Where a robot's cable conduit leaves the turret, its plastic fitting sits in an open pocket and can be knocked by passing totes. Design the guard for it. In mm, with x forward and z up from the foot of the swivel axis, the fitting starts level at x −52, z 232 and bends upward to 45°, so that the middle of its mouth is at about x −10, z 252. It is 46 across, or 47 over the corners of its hexagon, which come to 2.3 mm inside the mounting face. The conduit beyond it moves with the arm and must stay free. The mounting face is vertical and flat, with M5 threads at (−122, 246), (−62, 250), (−62, 204), (−10, 199) and (40, 199). One is needed per arm, 1,500 a year.

A flat plate over the pocket is enough, because the fitting already lies behind the mounting face. I use 4 mm DC01, laser cut and powder coated. With only 2.3 mm between plate and fitting, a thin sheet could be dented into it.

The plate is 233 mm long and 99 mm high. Its top edge runs level at z 267, about as high as the fitting, and rises in front of it, so it shields the fitting but leaves the conduit open to move upward. All corners are rounded, since people and totes pass close by.

Five 5.5 mm holes match the threads. Three lie along the bottom and two at the rear, so the front upper corner is free and is held by the plate's own stiffness.

CAD program (OpenSCAD, mm):

```openscad
// Side plate, drawn flat: x is forward and y is up, both from the foot of the
// swivel axis, and z runs outward from the mounting face.

$fn = 96;

STOUT = 4;
CLEAR = 5.5;  // M5 clearance hole, diameter
// outline circles: [x, y, radius], a negative radius for a hollow corner
SIDE_PLATE = [[-137, 261, 6], [-128, 216, 12], [-100, 197, 12], [36, 207, 20], [80, 256, 10], [34, 268, 16], [-30, 297, -30]];
SIDE_SPOTS = [[-122, 246], [-62, 250], [-62, 204], [-10, 199], [40, 199]];

function polar(r, angle, centre = [0, 0]) = centre + r * [cos(angle), sin(angle)];

// an angle brought into 0 to 360
function turn(angle) = (angle % 360 + 360) % 360;

// direction from the centre of circle a to where its tangent to circle b leaves
function normal(a, b) =
    atan2(b[1] - a[1], b[0] - a[0])
    - acos((a[2] - b[2]) / norm([b[0] - a[0], b[1] - a[1]]));

// The face inside an outline of circles.
module contour(circles) {
    n = len(circles);
    normals = [for (k = [0 : n - 1]) normal(circles[k], circles[(k + 1) % n])];
    polygon([
        for (k = [0 : n - 1])
            let (
                c = circles[k],
                come = normals[(k + n - 1) % n],
                go = normals[k],
                sweep = c[2] > 0 ? turn(go - come) : -turn(come - go),
                steps = max(1, ceil(abs(sweep) / 360 * $fn))
            )
            for (i = [0 : steps])
                polar(c[2], come + sweep * i / steps, [c[0], c[1]])
    ]);
}

module plate() {
    linear_extrude(height = STOUT)
        difference() {
            contour(SIDE_PLATE);
            for (spot = SIDE_SPOTS)
                translate(spot)
                    circle(d = CLEAR);
        }
}

plate();
```
